Two of these blocks carry the fixed axle of a crawler's idler and let it slide along the beam. Distances across are from the track's middle, lengths from the axle.

- Axle: 50 mm thick, ending at 114 mm, with a 10 mm cross pin at 99 mm.
- Guides welded to a wall at 117 mm reach in to 87 mm, with faces 36.1 mm below and 38 mm above the axis. They run from 203.5 mm behind the axle to 46.5 mm ahead; the block moves 75 mm forward and 76 mm back.
- A yoke's foot, 30 x 70 mm, pushes 95 mm behind the axle and 99 mm out, with two M10 screws 24 mm above and below.
- The wheel's bush flange ends at 53 mm. A face seal needs a 10° cone, 102 mm at its mouth, with its floor at 75 mm.
- Oil is filled from outside, before the idler goes into the beam; there, the wall covers the block's outer face.
- Load: 50.5 kN.
- 800 a year.

The block combines a round seal cup with a long slider, and cutting that from solid would waste most of the steel. It is investment-cast, then milled on its sliding faces, cup and bore.

The slider is 72 mm high, 0.1 mm above the lower guide and 2 mm below the upper one, so mud doesn't jam it. It stops 1.5 mm short of the wall. Both edges there are bevelled by 6 mm to clear the guides' welds.

It reaches 45 mm ahead of the axle and 95 mm back to the yoke. The long tail matters at full take-up: 66 mm of it is still guided, where a tail of 45 mm would leave 16.

A 62 mm hub inside the cup takes the wheel's side thrust, with 0.4 mm of float. The yoke's screws get threads 23 mm deep. An M8 x 1 plug hole leads from the outer face into the cup for the oil.

CAD program (FreeCAD, mm):

```python
"""Slide block. z runs outward from the track's middle, x ahead from the axle; y is upright."""

import math
import FreeCAD as App
import Part
from FreeCAD import Vector

LEAD_IN = 0.5
BEAM_HALF = 125
WALL_T = 8
WALL_IN = BEAM_HALF - WALL_T
SEAT_RAMP = 10
END_FLOAT = 0.4
SEAL_GAP = 1
AXLE_D = 50
AXLE_PIN_D = 10
AXLE_PIN_Z = 99
IDLER_BUSH = dict(bore=AXLE_D, d=60, length=40, flange_d=72, flange=4)
IDLER_SEAT, IDLER_SEAL = 49, dict(bore=80, d=102, length=13, cord=8)
BLOCK_FORE, BLOCK_AFT, BLOCK_H, BLOCK_BEVEL = 45, 95, 72, 6  # the bevels clear the guides' welds
BLOCK_HUB_D, BLOCK_CUP_D, BLOCK_BODY, BLOCK_OUT = 62, 116, 83, WALL_IN - 1.5
BLOCK_PLUG_X, BLOCK_PLUG_DEPTH, YOKE_SCREW_D, YOKE_SCREW_Z, BLOCK_THREAD = -35.5, 12, 10, 24, (23, 29)


def turned(profile):
    """The solid that a profile (r, z) gives about z."""
    points = [Vector(r, 0, z) for r, z in profile]
    face = Part.Face(Part.makePolygon(points + points[:1]))
    return face.revolve(Vector(0, 0, 0), Vector(0, 0, 1), 360)


def tapped(d, pitch, thread, drilled):
    """A blind tapped hole from z = 0 down, with the drill's point."""
    core = (d - pitch) / 2
    return turned([(0, 0), (d / 2, 0), (d / 2, -thread), (core, -thread), (core, -drilled), (0, -drilled - 0.36 * core)])


def seat_radius(d, depth):
    return d / 2 - depth * math.tan(math.radians(SEAT_RAMP))


def seal_seat(seal, rim=0, lead=1):
    """The cone that takes one half of a face seal, as (r, depth under the lapped faces) from its chamfered mouth to its floor."""
    chamfered = rim + lead / (1 - math.tan(math.radians(SEAT_RAMP)))
    return [(seat_radius(seal["d"], rim) + lead, rim), *[(seat_radius(seal["d"], depth), depth) for depth in (chamfered, seal["length"])]]


def cup_levels(seat, bush, seal):
    """Thrust face, rim and floor of the cup that holds a fixed seal ring."""
    return seat + bush["flange"] + END_FLOAT, seat + seal["length"] + SEAL_GAP, seat + 2 * seal["length"]


def seal_cup(seat, bush, seal, hub_d, cup_d, end):
    thrust, rim, floor = cup_levels(seat, bush, seal)
    cone = [(r, rim - SEAL_GAP + depth) for r, depth in reversed(seal_seat(seal, SEAL_GAP, LEAD_IN))]
    return turned([(0, thrust), (hub_d / 2, thrust), (hub_d / 2, floor), *cone, (cup_d / 2, rim), (cup_d / 2, end), (0, end)])


thrust, _, floor = cup_levels(IDLER_SEAT, IDLER_BUSH, IDLER_SEAL)
hole = tapped(YOKE_SCREW_D, 1.5, *BLOCK_THREAD)

body = Part.makeBox(BLOCK_FORE + BLOCK_AFT, BLOCK_H, BLOCK_OUT - BLOCK_BODY, Vector(-BLOCK_AFT, -BLOCK_H / 2, BLOCK_BODY))
body = body.makeFillet(3, [e for e in body.Edges if e.BoundBox.ZLength > 1])
for y in (BLOCK_H / 2, -BLOCK_H / 2):
    corners = [(y + BLOCK_BEVEL, BLOCK_OUT), (y, BLOCK_OUT + BLOCK_BEVEL), (y - BLOCK_BEVEL, BLOCK_OUT), (y, BLOCK_OUT - BLOCK_BEVEL)]
    points = [Vector(-BLOCK_AFT, v, w) for v, w in corners]
    bevel = Part.Face(Part.makePolygon(points + points[:1])).extrude(Vector(2 * BLOCK_AFT, 0, 0))
    body = body.cut(bevel)

block = seal_cup(IDLER_SEAT, IDLER_BUSH, IDLER_SEAL, BLOCK_HUB_D, BLOCK_CUP_D, BLOCK_BODY)
block = block.fuse(body).removeSplitter()

# axle bore, chamfered at the thrust face
block = block.cut(turned([(0, thrust), (AXLE_D / 2 + 1, thrust), (AXLE_D / 2, thrust + 1), (AXLE_D / 2, BLOCK_OUT), (0, BLOCK_OUT)]))
block = block.cut(Part.makeCylinder(AXLE_PIN_D / 2, BLOCK_H, Vector(0, -BLOCK_H / 2, AXLE_PIN_Z), Vector(0, 1, 0)))

# oil filler, M8 x 1
for d, depth in ((7, BLOCK_OUT - floor), (8, BLOCK_PLUG_DEPTH)):
    block = block.cut(Part.makeCylinder(d / 2, depth, Vector(BLOCK_PLUG_X, 0, BLOCK_OUT - depth)))

for y in (YOKE_SCREW_Z, -YOKE_SCREW_Z):
    place = App.Placement(Vector(-BLOCK_AFT, y, AXLE_PIN_Z), App.Rotation(Vector(0, 1, 0), -90))
    block = block.cut(hole.transformed(place.toMatrix()))

result = block
Part.show(result)
```
